Bar that joins two push rods to a heated blade. Datum: centre of the underside, z up, y to the rear.

- Rods: 7.95 mm, at x = ±10, end faces at z = 2.5. This part sets their pitch. An M4 screw comes up through each, tip at z = 7, and pulls with 4.5 kN.
- Above: an insulating plate, 50 × 12.7 mm, from z = 5 to 9, then the blade's base. The plate can be pierced.
- The blade is held by M3 screws from below at x = ±19, y = −1.8, each on a stack of 7 mm spring washers 2.8 mm high with a head of 1.65 mm.
- Two 2.5 mm pins at x = 0 and −16, y = 3.5, locate the blade.
- Open, a fixed face lies at z = −1, and a stop screw meets the centre with 925 N.
- Cutting load: 1960 N down at y = 6.35.
- Warm from the blade, perhaps 200 °C.
- 400 a year.

Thread length is the tight spot. The bar is 5 mm thick and each rod sinks in by 2.5 mm, which would leave only 2.5 mm of M4 thread for 4.5 kN. Two bosses, 7 mm wide and 2 mm high, rise into the insulating plate and bring it to 4.5 mm. They end 2 mm short of the hot blade.

I mill the bar from 42CrMo4, which holds those short threads when warm, then turn it over and cut it down round the bosses. Zinc plating follows, with the fits masked.

The rod seats are 7.97 mm and are finished in one set-up, since they fix the rods' pitch. The washer seats are 7.4 mm wide and 4 mm deep. They take in the whole washer stack and most of each screw head, so the heads stand only 0.4 mm below the bar and clear the fixed face by almost 0.6 mm. The pin holes are 2.49 mm for a press fit.

The part in build123d (millimetres):

```python
"""Carrier. Bar on the rods' ends."""

from build123d import *

M4 = (4, 0.7, 3.3)
M3_CLEAR = 3.4
EDGE_BREAK = 0.3
ROD_PITCH = 20
ROD_PILOT_D, ROD_PILOT_DEPTH = 7.97, 2.5
FRAME_T = 12.7
BLADE_L = 50
CARRIER_T = 5
BOSS_D = 7
BOSS_H = 2
BLADE_SCREW_PITCH = 38
BLADE_SCREW_Y = -1.8
DISC_SEAT_D, DISC_SEAT_H = 7.4, 4
PIN_XS = (0, -16)
PIN_Y = 3.5
PIN_TIGHT = 2.49
PIN_LEAD = 0.2


def pair(pitch):
    return (-pitch / 2, pitch / 2)


ROD_XS = pair(ROD_PITCH)
BLADE_SCREWS = [(x, BLADE_SCREW_Y) for x in pair(BLADE_SCREW_PITCH)]
PINS = [(x, PIN_Y) for x in PIN_XS]
STAND = (Align.CENTER, Align.CENTER, Align.MIN)
HANG = (Align.CENTER, Align.CENTER, Align.MAX)


def countersink(d, lead):
    Cone(d / 2, d / 2 + lead, lead, align=HANG, mode=Mode.SUBTRACT)


def flat_hole(d, depth, lead=0):
    Cylinder(d / 2, depth, align=HANG, mode=Mode.SUBTRACT)
    if lead:
        countersink(d, lead)


def facing(origin, way):
    return Plane(origin, z_dir=way)


with BuildPart() as carrier:
    Box(BLADE_L, FRAME_T, CARRIER_T, align=STAND)
    with Locations(*[(x, 0, CARRIER_T) for x in ROD_XS]):
        Cylinder(BOSS_D / 2, BOSS_H, align=STAND)
    # Both pilots are finished in one set-up, and set the rods' pitch
    with Locations(*[facing((x, 0, 0), (0, 0, -1)) for x in ROD_XS]):
        flat_hole(ROD_PILOT_D, ROD_PILOT_DEPTH, EDGE_BREAK)
        flat_hole(M4[0], CARRIER_T + BOSS_H)
    with Locations(*[facing((x, y, 0), (0, 0, -1)) for x, y in BLADE_SCREWS]):
        flat_hole(DISC_SEAT_D, DISC_SEAT_H)
        flat_hole(M3_CLEAR, CARRIER_T)
    with Locations(*[facing((x, y, 0), (0, 0, -1)) for x, y in PINS]):
        flat_hole(PIN_TIGHT, CARRIER_T, PIN_LEAD)

result = carrier.part
```
